The axle of a field robot is braced and steered by rods with ball joints. At some seats the ball must stand higher, in line with its rod. This part lifts it.

- Seat: a flat spot 12 mm across, with an M5 thread at its centre.
- Ball stud: M5 with 10.2 mm of thread. The ball's centre is 9 mm above the stud's shoulder.
- The ball's centre must stand 25 mm above the seat.
- Load: 205 N at the ball, square to the stud, from any side and reversing.
- It must be possible to tighten it with a spanner, in mud-stained surroundings, and to change the ball alone.
- Six a year.

The height follows directly: 25 − 9 = 16 mm. What remains is to hold a sideways pull of 205 N on a foot that fits a 12 mm spot.

I take hexagon bar, 10 mm across flats. Its corners measure 11.5 mm, so it just fits the spot, and the wide foot matters. The load tips it with 205 × 25 = 5.1 N m, and over 5 mm from centre to flat that pulls the fixing with about 1.0 kN. M5 carries this, as long as the joint is tight. The riser itself sees 5,100 / 99 mm³ = 52 MPa. So that the foot's edge never lifts, the rod must clamp its 67 mm² with more than 52 × 67 = 3.5 kN. The rod is therefore of class 8.8, and the riser is tightened to 5 N m, which gives about 5 kN. As the load reverses, both threads get medium thread locker; a spanner holds the riser while the ball is changed.

An M5 thread runs right through. A 16 mm piece of threaded rod joins the foot to the seat and fills 5.5 mm of the thread; the ball stud takes 10.2 mm from above, and the two stop just short of each other. Stainless 303 needs no plating in the thread. The bar is sawn, faced square at both ends, drilled 4.2 mm and tapped; that is all the work.

The model, in CadQuery:

```python
"""Ball riser. Lifts a ball into line with its link."""

import math

import cadquery as cq

RISER_AF = 10
RISER_L = 16

result = (
    cq.Workplane("XY")
    .polygon(6, RISER_AF / math.cos(math.pi / 6))
    .circle(5 / 2)
    .extrude(RISER_L)
)
```
